We need the panel that closes the left strip of a benchtop robot's base, over the wiring, with a 230 V lead among it, 400 a year. Hands rest on it and small screws fall on it. It must draw out to the rear for service with gantry and slide in place; leads behind it can be unplugged.

Measure outward from the slide bed's inner wall face, and back from the side member's front end. The panel rests on the bed's ledge from 0 to 24, on the side member from 90 to 130, and in front on the console's flange. It should cover the rear panel's top edge, whose outer face is 544 back. M3 threads wait at 18 and 98 out, each at 41, 271 and 501 back, and one at 50 out, 10 back.

The moving slide sweeps over the first 25 mm, only 4 mm above the supports. At front and rear the bed's fixed end plates reach over the first 11 mm, 3.34 above the supports.

The bed's end plates set the thickness, being lower than the sweeping slide. In 3.04 mm sheet the panel leaves 0.30 under the end plates and 0.96 under the slide, and it spans the 66 mm between its ledges without a rib. I use 5052-H32, cut flat by laser and anodised.

The middle one of the inner screws lies right in the slide's path, so its head may not stand up. All seven holes are countersunk for M3, which the 3 mm sheet takes with material left below the cone.

Anodising insulates, so a panel coated all over would have no sure bond to earth above the 230 V lead. I have the front countersink masked, so that its screw joins bare metal to the earthed console, and I ask the console's designer to keep paint off that screw's thread and the thread's seat in the flange; from panel to earth pin I allow 0.1 ohm at most.

The panel measures 129 x 544, with 1 mm corners. It ends 1 short of the side member's outer face and level with the rear panel. Without a lip or bend it slides straight out to the rear once the screws are out. Hands meet its edges, which the laser leaves sharp, so a 0.25 mm chamfer runs round both faces, milled on the upper one while the countersinks are made and on the lower one with the panel turned over.

The part in build123d (millimetres):

```python
"""Left deck. Origin: on the bench, under the middle of the console's front; outward is -X, back is +Y.

The brief's distances start at x = -220, y = 56; the supports' top is at z = 162.
"""

from collections import namedtuple
from build123d import *

UP = (0, 0, 1)
BACK = (0, 1, 0)
CUT = Mode.SUBTRACT
PLATE = 3.04
EDGE_BREAK = 0.25  # hands meet the panel's edges
CLEARANCE = {3: 3.4, 4: 4.5, 5: 5.5, 6: 6.6, 8: 9}
COUNTERBORE = {3: 6.5, 4: 8.2, 6: 11}
Fixing = namedtuple("Fixing", "points way kind size length grip")


def pm(half, middle=0):
    return middle - half, middle + half


def grid(xs, ys, zs):
    xs, ys, zs = (v if isinstance(v, (tuple, list)) else (v,) for v in (xs, ys, zs))
    return [(x, y, z) for x in xs for y in ys for z in zs]


def row(count, pitch, middle=0):
    return [middle + (k - (count - 1) / 2) * pitch for k in range(count)]


BASE_HALF = 350
BASE_DEPTH = 600
FRAME_TOP = 162
SIDE_Y = (56, 598)
SIDE_MID = sum(SIDE_Y) / 2
CROSS_TOP = 138
DECK_Y = row(3, 230, SIDE_MID)
DECK_SIDE_FIX = Fixing(grid(pm(318), DECK_Y, FRAME_TOP), UP, "Countersunk", 3, 8, PLATE)
DECK_FRONT_FIX = Fixing(grid((-270, -70, 70, 270), 66, FRAME_TOP), UP, "Countersunk", 3, 8, PLATE)  # the screw at -270 earths this panel: its countersink is masked from anodising
WEB_Z = (-15, -10)
Y_X = 168
TOOL_Y = 330
Y_SEAT = CROSS_TOP - WEB_Z[0]
Y_FRAMES = [Plane((x, TOOL_Y, Y_SEAT), x_dir=BACK, z_dir=UP).location for x in pm(Y_X)]
BED_WALL = (52, 55)
DECK_BED_FIX = Fixing(grid([y - TOOL_Y for y in DECK_Y], pm(70), FRAME_TOP - Y_SEAT), UP, "Countersunk", 3, 8, PLATE)  # into the slide beds' ledges


def rect(xs, ys, mode=Mode.ADD, radius=0):
    with Locations((sum(xs) / 2, sum(ys) / 2)):
        if radius:
            RectangleRounded(abs(xs[1] - xs[0]), abs(ys[1] - ys[0]), radius, mode=mode)
        else:
            Rectangle(abs(xs[1] - xs[0]), abs(ys[1] - ys[0]), mode=mode)


def rods(points, way, d, length, mode=Mode.ADD):
    with Locations(*[Plane(p, z_dir=way) for p in points]):
        Cylinder(d / 2, length, align=(Align.CENTER, Align.CENTER, Align.MIN), mode=mode)


def holes(points, way, d, depth):
    rods(points, way, d, depth, CUT)


def along(points, way, distance):
    return [tuple(Vector(p) + Vector(way) * distance) for p in points]


def at(place, *point):
    return tuple((place * Pos(*point)).position)


def aim(place, way):
    return tuple(round(v, 6) for v in Vector(at(place, *way)) - place.position)


def moved(fixing, place):
    return fixing._replace(points=[at(place, *p) for p in fixing.points], way=aim(place, fixing.way))


def cleared(fixing, sunk=0):
    """The joint's clearance holes, with their countersinks or counterbores."""
    bore, heads = CLEARANCE[fixing.size], along(fixing.points, fixing.way, fixing.grip)
    holes(fixing.points, fixing.way, bore, fixing.grip)
    if sunk:
        holes(heads, fixing.way, COUNTERBORE[fixing.size], sunk)
    if fixing.kind == "Countersunk":
        with Locations(*[Plane(p, z_dir=fixing.way) for p in heads]):
            Cone(bore / 2, 1.12 * fixing.size, 1.12 * fixing.size - bore / 2, align=(Align.CENTER, Align.CENTER, Align.MAX), mode=CUT)


def deck_holes():
    for fixing in (DECK_SIDE_FIX, DECK_FRONT_FIX, *(moved(DECK_BED_FIX, frame) for frame in Y_FRAMES)):
        cleared(fixing)


def make_right_deck():
    with BuildPart() as deck:
        with BuildSketch(Plane.XY.offset(FRAME_TOP)):
            rect((Y_X + BED_WALL[0], BASE_HALF - 1), (SIDE_Y[0], BASE_DEPTH), radius=1)
        extrude(amount=PLATE)
        chamfer(deck.edges().filter_by(Plane.XY), EDGE_BREAK)  # round both faces
        deck_holes()
    return deck.part


with BuildPart() as deck:
    add(make_right_deck())
    mirror(about=Plane.YZ, mode=Mode.REPLACE)

result = deck.part
```
